A robot's upper body, 25 kg, stands on this plate, and a 118 N push acts 0.81 m above it. In x/y from a point on the centre line (mm, x forward, y on both sides), two channels carry it from below with M6 bolts at -64/88 and 0/88. Two mast profiles stand on it, held from below by M5 screws at -80/176 and -60/176. M4 screws join side frames at -70, 15 and 100/201, a cover band at 100/168 and -150/190, a sensor housing at 162/70, and a rear panel that hangs from nuts below at -203/0 and -203/110. Cooling air rises from slots between x = 55 and 121, out to y = ±112. Cables need a grommet for a 36 mm hole at -68/0. The band leaves room to y = ±240. The place is dry and indoors; 100 plates are made a year.

The masts stand 88 mm outside the channel bolts, so the plate works in bending. The push gives 96 N m, or 272 N at each mast over their 352 mm spacing; half the weight adds 123 N. Over 88 mm that is 35 N m. Only the strip between the two openings, 164 mm wide, leads to the bolts; the strips ahead of and behind the openings pass the channels unheld. With 5 mm of 6061-T6, about 151 mm of that width is left between the bolt holes, or 628 mm³, so the stress is about 55 MPa. That is low enough to cut openings.

The front opening, 80 × 260 mm, lies over the air slots. A second one, 64 × 280 mm, lies behind the cable hole.

The body of the plate is 360 × 428 mm with 62 mm corners, and a 200 mm wide tongue reaches forward to x = 174 for the sensor housing. It is laser cut flat. M4 threads are tapped in the plate, except at the rear panel, whose screws pass through to its own nuts.

The part in OpenSCAD (millimetres):

```openscad
// Waist plate.

$fn = 192;

clearance = [[4, 4.5], [5, 5.5], [6, 6.6]];  // holes for screws
wall = 3;  // all formed covers
sides = [1, -1];  // left, right
display_w = 372;
waist_step_z = 282;
insert_screws = [for (s = sides) [162, s * 70]];
loom_at = [-68, 0];
loom_d = 36;
support_x = [-92, 28];
head_bolts = [for (s = sides, x = [support_x[0] + 28, support_x[1] - 28]) [x, s * 88]];
waist_plate_z = waist_step_z + wall;
waist_plate_t = 5;
mast_x = -70;
mast_y = display_w / 2 - 10;
foot_screws = [for (s = sides, x = [-70, 15, 100]) [x, s * (display_w / 2 + 15)]];
tray_front_screws = [for (s = sides) [100, s * 168]];
tray_rear_screws = [for (s = sides) [-150, s * 190]];
panel_screws = [for (y = [-110, 0, 110]) [-203, y]];
mast_screws = [for (s = sides, t = sides) [mast_x + s * 10, t * mast_y]];

module rounded_rectangle(w, h, r) {
    offset(r = r)
        square([w - 2 * r, h - 2 * r], center = true);
}

// Holes at these places
module holes(places, d) {
    for (p = places)
        translate(p)
            circle(d = d);
}

translate([0, 0, waist_plate_z])
    linear_extrude(height = waist_plate_t)
        difference() {
            union() {
                translate([-33, 0])
                    rounded_rectangle(360, 2 * 214, 62);
                translate([140, 0])
                    rounded_rectangle(68, 200, 8);
            }
            translate(loom_at)
                circle(d = loom_d);
            translate([88, 0])
                rounded_rectangle(80, 260, 20);
            translate([-148, 0])
                rounded_rectangle(64, 280, 20);
            holes(head_bolts, lookup(6, clearance));
            holes(mast_screws, lookup(5, clearance));
            holes(panel_screws, lookup(4, clearance));
            holes(concat(foot_screws, tray_front_screws, tray_rear_screws, insert_screws), 4);
        }
```
